A safety pawl, 25 mm thick, hangs in an open slot at the top of a steel saddle plate. We need the piece that bridges this slot in front: the loaded pawl rests against it, and it holds the spring unit that throws the pawl. One per machine, 60 a year.

Datum: the slot's centre line and the saddle's top edge. The slot is 30 mm wide and 180 mm deep. M10 threads in the saddle's front face lie 52 mm either side, 62.5 and 162.5 mm down.

The pawl pushes outward with up to 4.2 kN, about 60 mm down. The spring unit screws in 55 mm down, from the front. It has an M30 × 2 thread, a 42 mm shoulder and a nose 19 mm beyond that shoulder, which must not touch the pawl. A chain fork hangs in front, to 2 mm below the edge.

The pawl pushes this piece away from the saddle, so it works as a beam between two rows of screws. Across 104 mm, 4.2 kN gives 4.2 × 104 / 4 = 109 N m. Even if only its upper half carries that, a 20 mm plate less the 30 mm hole sees about 31 MPa, so S235 is enough.

The spring unit sets the thickness more than strength does: at 20 mm, its 19 mm nose stays 1 mm behind the face that the pawl rests on.

The plate is 150 × 165 mm. Its top lies 20 mm below the saddle's edge, clear of the fork, and its bottom 5 mm below the slot, so the rest of the slot is covered. Four countersunk M10 screws keep the front flush.

It is laser cut, then drilled, countersunk, tapped M30 × 2 and painted.

The model, in FreeCAD:

```python
"""Catch plate.

The origin is the middle of the back face, on the slot's centre line and 102.5 mm below the saddle's top edge.
Y points up, and Z out of the saddle toward the plate's front.
"""

import FreeCAD as App
import Part
from FreeCAD import Vector

DOWN = Vector(0, 0, -1)
CLEAR = {4: 4.5, 5: 5.5, 6: 6.6, 8: 9, 10: 11, 12: 13.5, 16: 17.5}
SUNK_HEAD = 2.24  # ISO 10642, in thread diameters


def grid(xs, ys):
    return [(x, y) for x in xs for y in ys]


def pair(half, middle=0):
    return middle - half, middle + half


CATCH_PLATE = (150, 165, 20)
CATCH_SCREWS = grid(pair(52), (-60, 40))
PLUNGER_V = 47.5


def through(d, thickness, points, sink=0):
    """Holes down through a plate that lies on z = 0."""
    holes = []
    for x, y in points:
        start = Vector(x, y, thickness)
        holes.append(Part.makeCylinder(d / 2, thickness, start, DOWN))
        if sink:
            holes.append(Part.makeCone(sink / 2, 0, sink / 2, start, DOWN))
    return holes


def flat_bar(size, holes):
    length, width, thickness = size
    bar = Part.makeBox(length, width, thickness, Vector(-length / 2, -width / 2, 0))
    for hole in holes:
        bar = bar.cut(hole)
    return bar.removeSplitter()


CATCH_PLATE_HOLES = (through(CLEAR[10], CATCH_PLATE[2], CATCH_SCREWS, 10 * SUNK_HEAD)
                     + through(30, CATCH_PLATE[2], [(0, PLUNGER_V)]))  # plain, then tapped


def make_catch_plate():
    return flat_bar(CATCH_PLATE, CATCH_PLATE_HOLES)


result = make_catch_plate()
Part.show(result)
```
